Job: hold a robot's drive-wheel axle on the outside of a steel side plate, in line with the gearbox behind that plate. Measure z outward along the axle from the plate's inner face; the plate is 4.76 thick.

- Gearbox: a pilot of 46.94 diameter comes through the plate to z 10.7; M6 threads on a 76 mm square.
- Bearings: two 6005 (25 x 47 x 12), at z 10.8 to 22.8 and z 34 to 46.
- Shaft seal 30 x 47 x 7, at z 47 to 54.
- Wheel hub: 88 diameter, turning from z 57 outward. Past z 22, stay within 120 diameter; before that, 200.

While the axle is pressed in, a tube of 31.5 diameter must reach the outer bearing's inner ring from the plate's side.

The tyre carries 1,180 N at z 59, double that over a bump. Wet and gritty. 300 a year.

Everything inside this part is round and on one axis, so I turn it from 6061-T6 bar.

One 47 mm bore size serves both bearings and the seal, and its plate end also centres the gearbox's pilot, so axle and gearbox share one reference. Between the bearings a rib with a 41 mm bore gives each outer ring a 3 mm shoulder, and leaves 4.75 mm all round the 31.5 mm press tube.

Outside, an 8 mm flange of 126 diameter takes four 6.6 mm holes over the gearbox's threads. The same screws clamp housing, plate and gearbox. The nose is 62 mm across, 7.5 mm of wall. At its root a bump gives 2,360 x 46 / 15,700 = 7 MPa, so strength is no concern.

It ends at z 54.5, which covers the seal and leaves 2.5 mm to the turning hub. Small leads at both ends start the bearings straight.

The model, in OpenSCAD:

```openscad
// Axle housing.

$fn = 192;

SIDES = [-1, 1];  // either side of the axle, in x and in y
PLATE = 4.76;
CLEAR_M6 = 6.6;  // clearance hole

DRIVE_BOLT = 38;
DRIVE_FLANGE = 8;
BEARING_D = 47;
BEARING_W = 12;
BEARING_Z = [10.8, 34];

// axle housing
HOUSING_D = 126;
HOUSING_NOSE = 62;
HOUSING_END = 54.5;
NOSE_FILLET = 3;

seat = BEARING_D / 2;
rib = BEARING_D / 2 - 3;
flange = PLATE + DRIVE_FLANGE;
eps = 0.01;

// Concave quarter round where the nose meets the flange
function nose_fillet(r) = [
    for (a = [270 : -5 : 180])
        [HOUSING_NOSE / 2 + r + r * cos(a), flange + r + r * sin(a)]
];

module body() {
    rotate_extrude()
        polygon(concat(
            [
                [seat + 0.6, PLATE],
                [HOUSING_D / 2 - 0.6, PLATE],
                [HOUSING_D / 2, PLATE + 0.6],
                [HOUSING_D / 2, flange - 0.6],
                [HOUSING_D / 2 - 0.6, flange]
            ],
            nose_fillet(NOSE_FILLET),
            [
                [HOUSING_NOSE / 2, HOUSING_END - 1],
                [HOUSING_NOSE / 2 - 1, HOUSING_END],
                [seat + 0.5, HOUSING_END],
                [seat, HOUSING_END - 0.5],
                [seat, BEARING_Z[1]],
                [rib, BEARING_Z[1]],
                [rib, BEARING_Z[0] + BEARING_W],
                [seat, BEARING_Z[0] + BEARING_W],
                [seat, PLATE + 0.6]
            ]
        ));
}

module drive_bolt_holes() {
    for (u = SIDES, v = SIDES)
        translate([u * DRIVE_BOLT, v * DRIVE_BOLT, PLATE - eps])
            cylinder(d = CLEAR_M6, h = DRIVE_FLANGE + 2 * eps);
}

difference() {
    body();
    drive_bolt_holes();
}
```
